Design the seat from which a welding robot hangs under a gantry bridge.

- Two cross ribs of steel box section pass overhead, each 150 mm wide and 700 mm long, with their middles 510 mm apart. That leaves 360 mm between them.
- The robot's foot is 370 mm square and centred between the ribs. It has four M16 threads on a 320 mm square, 22 mm deep, and two 12 mm dowels, 170 mm from its middle toward the bridge's rear and 132 mm to either side.
- M16 × 45 bolts are put in from above, between the ribs.
- The robot weighs up to 300 kg. Its drives can add 1,950 N m of tilting and 1,300 N m of twist.
- Both robots of a gantry must hang in the same plane.

Fifty are needed a year.

A plate welded under the ribs gives the bolts a direct path. At 560 × 520 mm it laps each rib by 100 mm. The bolts stand at 160 mm and the ribs begin at 180 mm, so the plate bends over a lever of only 20 mm. Tilting puts 1,950 / (2 × 0.32) = 3 kN on a bolt, and the weight 0.75 kN. From its 24 mm head each bolt's load spreads over about 24 + 2 × 20 = 64 mm of plate, so the pair gives 7,600 × 20 / (2 × 64 × 23² / 6) = 13.5 MPa, where S235 of this thickness yields at 225.

Thickness is therefore not a matter of strength. At 23 mm, an M16 × 45 bolt reaches 22 mm into the foot and fills its thread.

It is laser-cut from S235 with 18 mm bolt holes. It starts 2 mm thicker, and after welding it is faced in one plane with the other pad. The 12 mm dowel holes are reamed then too, so that weld distortion doesn't reach the robot's position.

CAD program (CadQuery, mm):

```python
"""Arm pad."""

import cadquery as cq

CLEAR = {16: 18}  # ISO 273, medium, but 18 for M16 in place of 17.5
EDGE_BREAK = 0.5

PAD_T = 23
ARM_PAD = (560, 520)

BASE_BOLTS = [(-160, -160), (-160, 160), (160, -160), (160, 160)]
BASE_PINS = [(170, -132), (170, 132)]

result = (
    cq.Workplane("XY")
    .box(*ARM_PAD, PAD_T, centered=(True, True, False))
    .edges("|Z")
    .fillet(15)
    .faces("|Z")
    .edges()
    .chamfer(EDGE_BREAK)
    .faces(">Z")
    .workplane(origin=(0, 0, 0))
    .pushPoints(BASE_BOLTS)
    .hole(CLEAR[16])
    .pushPoints([(v, u) for u, v in BASE_PINS])
    .hole(12)
)
```
